Twenty a year are needed of the first gear in a small robot's wheel drive, which sits on the motor's shaft and must step its speed down four to one. The shaft is 2.3 mm thick and ends 9.5 mm from the motor's face, with a flat 0.85 mm from its axis that begins at 3 mm, and the motor's boss stands out 2.5 mm; the mating acetal wheel has module 0.5, 52 teeth, a profile shift of -0.4 and a 20° pressure angle, lies from 6 to 9.5 mm off the motor's face and turns 16.25 mm away. The motor runs at 8,000 rpm and gives 7 mN m, 25 mN m at its peak, in a closed, greased case.

Four to one against 52 teeth means 13 teeth, and 0.5 x (13 + 52) / 2 gives the 16.25 mm between the axles. Thirteen teeth would be undercut without a shift of at least 0.24; the wheel's -0.4 calls for +0.4 here, which clears that and keeps the centre distance.

Brass C360 turns and hobs cleanly, takes a fine thread and runs well against acetal. The peak tooth load is 25 / 3.25 = 7.7 N, little for brass teeth 3.5 mm in mesh.

The gear is 6.7 mm long, almost twice the wheel's width. It starts 0.3 mm clear of the motor's boss and ends flush with the shaft. The extra length holds an M1.6 set screw, 1.7 mm from the end next to the motor, that bears on the shaft's flat. Its hole ends 0.7 mm before the wheel begins, so no damaged tooth comes into mesh. The 2.32 mm bore slides on without a press, which spares the motor's bushes.

The model, in build123d:

```python
"""Motor pinion. Its end next to the motor is at z = 0, 2.8 mm off the motor's face, and z points away from the motor."""

import math
from collections import namedtuple
from functools import cache
from build123d import *

SIDES = (1, -1)
CUT = Mode.SUBTRACT
PLAY = 0.2  # room at each printed face
PRESS = 0.04  # interference of a pin or knurl
LEAD_IN = 0.3
Gear = namedtuple("Gear", "module teeth shift")
MOTOR_PINION, FIRST_WHEEL = Gear(0.5, 13, 0.4), Gear(0.5, 52, -0.4)
FIRST_PINION, SECOND_WHEEL = Gear(0.6, 13, 0.3), Gear(0.6, 52, -0.3)
SECOND_PINION, OUTPUT_GEAR = Gear(0.8, 12, 0.3), Gear(0.8, 44, -0.3)
PRESSURE_ANGLE, BACKLASH = 20, 0.06
CASE_FLOOR = 130
LID_X = 141.5
INNER_PLANE, OUTER_PLANE = 136.5, 137  # the two layers of gears end and begin here
FIRST_WHEEL_WIDE, SECOND_WHEEL_WIDE, OUTPUT_WIDE, MOTOR_PINION_WIDE = 3.5, 4, 6, 6.7
SET_SCREW_D = 1.6
SET_SCREW_Z = 1.7
GEAR_PIN_D = 3
SPIGOT_D = 6
COLLAR_D = 8
MOTOR_SHAFT = 2.3


def sin(angle):
    return math.sin(math.radians(angle))


def cos(angle):
    return math.cos(math.radians(angle))


def onward(point, length, angle):
    return point[0] + length * cos(angle), point[1] + length * sin(angle)


def tip_d(gear):
    return gear.module * (gear.teeth + 2 + 2 * gear.shift)


CLUSTER_X = (CASE_FLOOR + PLAY, LID_X - PLAY)


def rod(d, span, at=((0, 0),), along="z", mode=Mode.ADD):
    """Round bosses or holes along an axis, at points given on the other two."""
    index = "xyz".index(along)
    with Locations(*[(*point[:index], sum(span) / 2, *point[index:]) for point in at]):
        Cylinder(d / 2, abs(span[1] - span[0]), rotation=((0, 90, 0), (90, 0, 0), (0, 0, 0))[index], mode=mode)


def outline(points, plane=Plane.XZ, radius=0):
    with BuildSketch(plane) as sketch:
        with BuildLine():
            Polyline(*points, close=True)
        make_face()
        if radius:
            fillet(sketch.vertices(), radius)
    return sketch.sketch


def turned(profile):
    """A lathe piece from its outline as (diameter, z)."""
    revolve(outline([(d / 2, z) for d, z in profile]), Axis.Z)


def teeth(gear, z):
    """An involute wheel with one tooth on +x."""
    involute = lambda angle: math.degrees(math.tan(angle) - angle)
    alpha, pitch_r = math.radians(PRESSURE_ANGLE), gear.module * gear.teeth / 2
    base_r, tip_r = pitch_r * math.cos(alpha), tip_d(gear) / 2
    root_r = tip_r - 2.25 * gear.module
    thickness = gear.module * (math.pi / 2 + 2 * gear.shift * math.tan(alpha)) - BACKLASH
    half = lambda r: math.degrees(thickness / 2 / pitch_r) + involute(alpha) - involute(math.acos(min(base_r / r, 1)))
    start = max(base_r, root_r - 0.1)
    flank = lambda side: [onward((0, 0), r, side * half(r)) for r in (start, (start + tip_r) / 2, tip_r)]
    with BuildSketch(Plane.XY.offset(z)) as sketch:
        with BuildSketch(mode=Mode.PRIVATE) as tooth:
            with BuildLine():
                ThreePointArc(*flank(-1))
                ThreePointArc(flank(-1)[2], (tip_r, 0), flank(1)[2])
                ThreePointArc(*flank(1))
                Polyline(flank(1)[0], *(onward((0, 0), root_r - 0.3, side * half(start)) for side in SIDES), flank(-1)[0])
            make_face()
        Circle(root_r)
        with PolarLocations(0, gear.teeth):
            add(tooth.sketch)
    return sketch.sketch


def pin_tip(d, z):
    return [(d, z - LEAD_IN), (d - 2 * LEAD_IN, z)]


def solid_pin(profile):
    turned([(0, profile[0][1]), *profile, (0, profile[-1][1])])


Blank = namedtuple("Blank", "gear wide bore spigot")
BLANKS = {
    "motor_pinion": Blank(MOTOR_PINION, MOTOR_PINION_WIDE, MOTOR_SHAFT + 0.02, 0),
    "first_wheel": Blank(FIRST_WHEEL, FIRST_WHEEL_WIDE, SPIGOT_D, 0),
    "first_pinion": Blank(FIRST_PINION, CLUSTER_X[1] - INNER_PLANE, GEAR_PIN_D + 0.04, INNER_PLANE - CLUSTER_X[0]),
    "second_wheel": Blank(SECOND_WHEEL, SECOND_WHEEL_WIDE, SPIGOT_D, 0),
    "second_pinion": Blank(SECOND_PINION, OUTER_PLANE - CLUSTER_X[0], GEAR_PIN_D + 0.04, CLUSTER_X[1] - OUTER_PLANE),
    "output_gear": Blank(OUTPUT_GEAR, OUTPUT_WIDE, COLLAR_D, 0),
}


@cache
def gear_piece(blank):
    with BuildPart() as gear:
        extrude(teeth(blank.gear, 0), blank.wide, dir=(0, 0, 1))
        if blank.spigot:
            solid_pin([(SPIGOT_D + PRESS, blank.wide), *pin_tip(SPIGOT_D + PRESS, blank.wide + blank.spigot)])  # knurled
        rod(blank.bore, (0, blank.wide + blank.spigot), mode=CUT)
    return gear.part


@cache
def make_motor_pinion():
    with BuildPart() as pinion:
        add(gear_piece(BLANKS["motor_pinion"]))
        rod(SET_SCREW_D, (0, tip_d(MOTOR_PINION)), [(0, SET_SCREW_Z)], "x", CUT)
    return pinion.part


result = make_motor_pinion()
```
